Please design the body of a guided air cylinder that lifts a suction head by 30 mm. Datum: centre of the foot, z up, front at −y.

- 12 mm piston on the axis; its seals travel z 12.5 to 50.5.
- 14 mm end plugs, 5.3 mm long below and 7.3 mm above, seat at z 7.5 and 56.5, each behind a DIN 472 14 × 1 ring.
- At x ±20.5, 10 mm rods in two 12 × 15 mm bushes each, from z 32.8, under wipers 15 × 2.2 with a 13 mm mouth.
- M5 throttles on the left, y −10, z 9.5 and 54.5; spare M5 ports in front, x −12.5, same heights.
- Two T-slot-8 switches in front, x ±4.2.
- Machine screws M4: from the front, 20 mm square about z 34; into the foot at (−25, 9.5) and (25, −9.5), with 7 mm sleeves.

A moving plate comes down to z 69; allow 1.8 mm more for a hard stop. Pressure 10 bar; blows on a plug 1.1 kN. 500 a year.

Everything sits in one flat block, 60 × 28 × 66 mm, sawn from a solid 6063-T6 extrusion. The die forms both T-slots, which would otherwise need an undercutting mill.

The left ports must reach the piston past a guide bore. A 3 mm duct, slanted 12°, runs in front of that bore and leaves 0.95 mm of wall beside the upper bush. It also crosses the spare front port, so one duct serves both. Each duct opens into a 12.6 mm relief outside the seals' working travel, so in normal running no seal crosses its edge.

The rings' grooves are 14.6 mm across. A 1.1 kN blow puts 1100 / 13.5 = 81 MPa on the groove's side, which the alloy bears. Below the bushes the guide bores narrow to 10.5 mm, and a shallow groove in the foot lets each breathe to the back when the body is bolted down. The cylinder bore is honed, hard anodised and polished for the seals.

CAD program (build123d, mm):

```python
"""Cylinder body."""

from math import radians, tan
from build123d import *

TAP_DRILL = {3: 2.5, 4: 3.3, 5: 4.2}
CLEARANCE = {3: 3.4, 4: 4.5}
COUNTERBORE = {3: (6.5, 3.4), 4: (8, 4.4)}  # across, deep
DRILL_POINT = 140
EDGE = 0.3  # broken edges and mouths
LEAD_IN = 0.4
BODY_W, BODY_D, BODY_H, BODY_R = 60, 28, 66, 0.4
BORE = 12
GUIDE_PITCH = 41
GUIDE_XS = (-GUIDE_PITCH / 2, GUIDE_PITCH / 2)
GUIDE_CLEAR_D, GUIDE_SEAT_D, GUIDE_BUSH_L, GUIDE_BUSHES = 10.5, 12, 15, 2  # ISO 3547 wrapped bushes, two to a rod
WIPER_D, WIPER_GROOVE_W, WIPER_MOUTH_D, WIPER_LAND = 15, 2.2, 13, 1  # the wiper's heel lies in a groove, under a land
VENT_X, VENT_W, VENT_H = 18.5, 3, 0.6  # the guide bores breathe to the back when the foot is bolted down
CAP_D, CAP_SEAT_H = 14, 7.5
CLIP_GROOVE_D = 14.6
CLIP_GROOVE_W = 1.1
CLIP_LAND = 1
SLOT_X, SLOT_MOUTH, SLOT_W, SLOT_LIP, SLOT_DEPTH, SLOT_R = 4.2, 5.3, 6.4, 1.2, 4.8, 0.4  # sensor T-slot 8
MOUNT_PITCH, MOUNT_Z, MOUNT_SINK = 20, 34, 9
FOOT_HOLES = ((-25, 9.5), (25, -9.5))
FOOT_THREAD, FOOT_DRILL, SLEEVE_RECESS_D, SLEEVE_RECESS_H = 9, 11.5, 7, 1.6  # for 7 mm centring sleeves
PORT_ZS, SIDE_PORT_Y, FRONT_PORT_X = (9.5, 54.5), -10, -12.5
SIDE_PORT_THREAD, SIDE_PORT_DRILL, FRONT_PORT_THREAD, FRONT_PORT_DRILL = 4.6, 6.2, 6.6, 8
DUCT_D, DUCT_ANGLE, DUCT_L = 3, 12, 24.6  # from the middle of a side port, past the guide bore
RELIEF_D, RELIEF_H, RELIEF_LEAD = 12.6, 3.7, 0.25  # each duct opens into a relief, so that no seal meets its edge
DUCT_X = -BODY_W / 2 + SIDE_PORT_DRILL / 2
WIPER_SEAT_H = WIPER_LAND + WIPER_GROOVE_W
GUIDE_BUSH_Z = BODY_H - WIPER_SEAT_H - GUIDE_BUSHES * GUIDE_BUSH_L
MOUNT_HOLES = [(i * MOUNT_PITCH / 2, MOUNT_Z + k * MOUNT_PITCH / 2) for i, k in ((-1, -1), (-1, 1), (1, 1), (1, -1))]
FRONT_CAP_EXTRA = 2
FRONT_SEAT_H = CAP_SEAT_H + FRONT_CAP_EXTRA
FRONT_CAP_Z = BODY_H - FRONT_SEAT_H


def half_section(*points, plane=Plane.XZ):
    """A profile of (radius, height) points, to be revolved."""
    with BuildSketch(plane) as profile:
        Polygon(*points, align=None)
    return profile.sketch


def point_length(d):
    return d / 2 / tan(radians(DRILL_POINT / 2))


def blind_hole(d, depth, core, core_depth):
    """Cutter for a hole down from z = 0: a broken mouth, a threaded or reamed part, then the drill's hole and point."""
    with BuildPart() as hole:
        revolve(half_section((0, 0), (d / 2 + EDGE, 0), (d / 2, -EDGE), (d / 2, -depth), (core / 2, -depth),
                             (core / 2, -core_depth), (0, -core_depth - point_length(core))), Axis.Z)
    return hole.part


def tapped_hole(size, thread, drilled):
    return blind_hole(size, thread, TAP_DRILL[size], drilled)


def rims(part, radius, z):
    """The circular edges of that radius at that height."""
    return [e for e in part.edges().filter_by(GeomType.CIRCLE) if abs(e.radius - radius) < 0.001 and abs(e.center().Z - z) < 0.001]


DOWN = (Align.CENTER, Align.CENTER, Align.MAX)
UNDERSIDE = Plane(origin=(0, 0, 0), x_dir=(1, 0, 0), z_dir=(0, 0, -1))  # its y is the piece's -y


def body_section():
    """The extruded outline, with the two sensor slots in its front."""
    front = -BODY_D / 2
    with BuildSketch() as section:
        RectangleRounded(BODY_W, BODY_D, BODY_R)
        with Locations((-SLOT_X, front), (SLOT_X, front)):
            Rectangle(SLOT_MOUTH, 2 * SLOT_LIP, mode=Mode.SUBTRACT)
        with Locations((-SLOT_X, front + SLOT_LIP), (SLOT_X, front + SLOT_LIP)):
            RectangleRounded(SLOT_W, SLOT_DEPTH - SLOT_LIP, SLOT_R, align=(Align.CENTER, Align.MIN), mode=Mode.SUBTRACT)
    return section.sketch


def duct():
    with BuildPart() as hole:
        revolve(half_section((0, 0), (DUCT_D / 2, 0), (DUCT_D / 2, DUCT_L), (0, DUCT_L + point_length(DUCT_D))), Axis.Z)
    return hole.part


top, front = Plane.XY.offset(BODY_H), Plane.XZ.offset(BODY_D / 2)
left = Plane(origin=(-BODY_W / 2, 0, 0), x_dir=(0, -1, 0), z_dir=(-1, 0, 0))
with BuildPart() as body:
    extrude(body_section(), BODY_H)
    Hole(BORE / 2)
    for face, seat in ((UNDERSIDE, CAP_SEAT_H), (top, FRONT_SEAT_H)):
        with Locations(face):
            CounterBoreHole(RELIEF_D / 2, CAP_D / 2, seat, seat + RELIEF_H)
            with Locations((0, 0, -CLIP_LAND)):
                Cylinder(CLIP_GROOVE_D / 2, CLIP_GROOVE_W, align=DOWN, mode=Mode.SUBTRACT)
    with Locations(*[(x, 0, BODY_H) for x in GUIDE_XS]):
        CounterBoreHole(GUIDE_CLEAR_D / 2, GUIDE_SEAT_D / 2, BODY_H - GUIDE_BUSH_Z)
        Cylinder(WIPER_MOUTH_D / 2, WIPER_LAND, align=DOWN, mode=Mode.SUBTRACT)
        with Locations((0, 0, -WIPER_LAND)):
            Cylinder(WIPER_D / 2, WIPER_GROOVE_W, align=DOWN, mode=Mode.SUBTRACT)
    chamfer(rims(body, CAP_D / 2, 0) + rims(body, CAP_D / 2, BODY_H), LEAD_IN)
    chamfer(rims(body, GUIDE_SEAT_D / 2, BODY_H - WIPER_SEAT_H), LEAD_IN)
    chamfer(rims(body, WIPER_MOUTH_D / 2, BODY_H), EDGE)
    chamfer(rims(body, BORE / 2, CAP_SEAT_H + RELIEF_H) + rims(body, BORE / 2, FRONT_CAP_Z - RELIEF_H), RELIEF_LEAD)
    with Locations((-VENT_X, 0), (VENT_X, 0)):
        Box(VENT_W, BODY_D / 2, VENT_H, align=(Align.CENTER, Align.MIN, Align.MIN), mode=Mode.SUBTRACT)
    with Locations(front), Locations(*MOUNT_HOLES):
        CounterBoreHole(CLEARANCE[4] / 2, COUNTERBORE[4][0] / 2, MOUNT_SINK)
    with Locations(UNDERSIDE), Locations(*[(x, -y) for x, y in FOOT_HOLES]):
        add(tapped_hole(4, FOOT_THREAD, FOOT_DRILL), mode=Mode.SUBTRACT)
        Cylinder(SLEEVE_RECESS_D / 2, SLEEVE_RECESS_H, align=DOWN, mode=Mode.SUBTRACT)
    with Locations(front), Locations(*[(FRONT_PORT_X, z) for z in PORT_ZS]):
        add(tapped_hole(5, FRONT_PORT_THREAD, FRONT_PORT_DRILL), mode=Mode.SUBTRACT)
    with Locations(left), Locations(*[(-SIDE_PORT_Y, z) for z in PORT_ZS]):
        add(tapped_hole(5, SIDE_PORT_THREAD, SIDE_PORT_DRILL), mode=Mode.SUBTRACT)
    with Locations(*[Pos(DUCT_X, SIDE_PORT_Y, z) * Rot(Z=DUCT_ANGLE) * Rot(Y=90) for z in PORT_ZS]):
        add(duct(), mode=Mode.SUBTRACT)

result = body.part
```
